Fingers must be kept out of the slot above a boat model's outrigger arm, which swings ±15° through an opening in the deck's side. From the hinge's middle (x outboard, y along it, z up), the 1.2 mm side sheet's inner face is at x 9.8, and the opening runs from y -94 to 94 up to z 15. One upper corner has a 25 mm radius and the other 3 mm; on the boat's other side the two change places. The lid's underside is at z 17.8. The arm's top is at z 10 from x 7 outwards and flat to y ±66, where it rounds down over tubes of 25 mm radius. Behind it stands a 3 mm flange of the same height, rounded there to 26 mm, and the hinge bar is 14 mm square. Long gaps are to stay under 4 mm. It is wet outdoors, and four are needed a year.

The slot is shallow and the arm moves in it, so the guard's face is turned about the hinge with a 16.3 mm radius. It then stays 1.5 mm under the lid and 1.6 mm from the sheet's edge at any angle. Seen from the hinge, the face covers from straight up to 51° outboard. The sheet's edge lies at 33 to 36°, so a swing of 15° either way keeps it covered.

The guard straddles the flange's top edge and is bonded there and on the arm, with 0.2 mm for adhesive. Over the arm's tubes, past y ±66, the gap is 1.2 mm, so the adhesive must be a thick, gap-filling one.

One end tapers from y -75 to a 9.8 mm radius at -88, to clear the 25 mm corner. At the 3 mm corner the same taper would leave a hole, about 11 mm by estimate, which lets a fingertip in beside moving parts. There I carry the full radius on to y 92.5, with a 1 mm rounding, which leaves 1.5 mm to the opening's end. Because the corners change places, the guard is made in two mirrored hands, two of each a year; the model is the one for a 3 mm corner at y 94.

About 2 mm is left along the taper. At its tip the gap is 3.9 mm with the arm level but 4.9 mm with it 15° down, and by estimate 6 mm just below, between tube and sheet. Below the full end, too, about 6 mm is left between tube and sheet. These gaps are short, and the hinge bar stands about 4 mm behind the sheet at both ends to stop a fingertip. It still needs a finger-probe test, also with the arm fully down.

Powder-printed nylon gives both hands without a tool; sealing and paint keep water out.

The model, in CadQuery:

```python
"""Upper root guard. Closes the opening over the arm with a face turned about the hinge, whose middle is the origin. It straddles the flange's top edge. This hand is for a 3 mm corner at +y; the other is its mirror image."""

from math import atan2, cos, sin, tan
import cadquery as cq

THIN = 1.2
PLATE = 3
BOND_LINE = 0.2
DECK_HALF = 107
DECK_TOP = 320
LID_Z = DECK_TOP - THIN
ARM_Z = 285
ARM_D = 50
ARM_SPREAD = 132
ARM_SKIN = 1
ROOT_X = 103
HINGE_X = 96
HINGE_Z = 301
ROOT_BAR = 14
ROOT_HALF = 98.5
ROOT_FILLET = 3.5
OPENING_HALF = 94  # from the hinge's middle to either end of the side sheet's opening
GUARD_GAP = 1.5  # from the guard to the lid's underside and to the opening's end, at every angle of the arm
UPPER_GUARD_ENDS = (75, 88)  # the taper at the sheet's 25 mm corner
END_ROUND = 1
TAPER_ROUND = 20


def arm_seat():
    """What a guard leaves free: the root flange and the arm outboard of it, with a bond line all round."""
    arm_d = ARM_D + 2 * (ARM_SKIN + BOND_LINE)
    bar = ROOT_BAR + 2 * BOND_LINE
    length = 2 * (ROOT_HALF + BOND_LINE)
    depth = PLATE + 2 * BOND_LINE
    return (
        cq.Workplane("YZ", origin=(ROOT_X - HINGE_X + BOND_LINE, 0, 0))
        # the arm's section, and the hinge bar that stands out at both ends of it
        .moveTo(0, ARM_Z - HINGE_Z)
        .slot2D(ARM_SPREAD + arm_d, arm_d)
        .extrude(-depth)
        .moveTo(0, 0)
        .rect(length, bar)
        .extrude(-depth)
        .edges("|X")
        .filter(lambda e: abs(abs(e.Center().z) - bar / 2) < 1e-4 and abs(e.Center().y) < ROOT_HALF - 1)
        .fillet(ROOT_FILLET - BOND_LINE)
        # the arm outboard of the flange
        .moveTo(0, ARM_Z - HINGE_Z)
        .slot2D(ARM_SPREAD + arm_d, arm_d)
        .extrude(ARM_D)
        .union(cq.Workplane("XY").box(bar, length, bar))
    )


radius, tip, (full, half) = LID_Z - HINGE_Z - GUARD_GAP, DECK_HALF - THIN - HINGE_X, UPPER_GUARD_ENDS
end = OPENING_HALF - GUARD_GAP  # the full radius runs on to here, to fill the sheet's 3 mm corner
slope = atan2(radius - tip, half - full)
run = TAPER_ROUND * tan(slope / 2)  # from the taper's corner to either end of its rounding

guard = (
    cq.Workplane("YZ")
    .moveTo(end, 0)
    .lineTo(end, radius - END_ROUND)
    .tangentArcPoint((end - END_ROUND, radius), relative=False)
    .lineTo(-full + run, radius)
    .tangentArcPoint((-full - run * cos(slope), radius - run * sin(slope)), relative=False)
    .lineTo(-half, tip)
    .lineTo(-half, 0)
    .close()
    .revolve(90, (0, 0, 0), (1, 0, 0))
    .cut(arm_seat())
)

result = guard
```
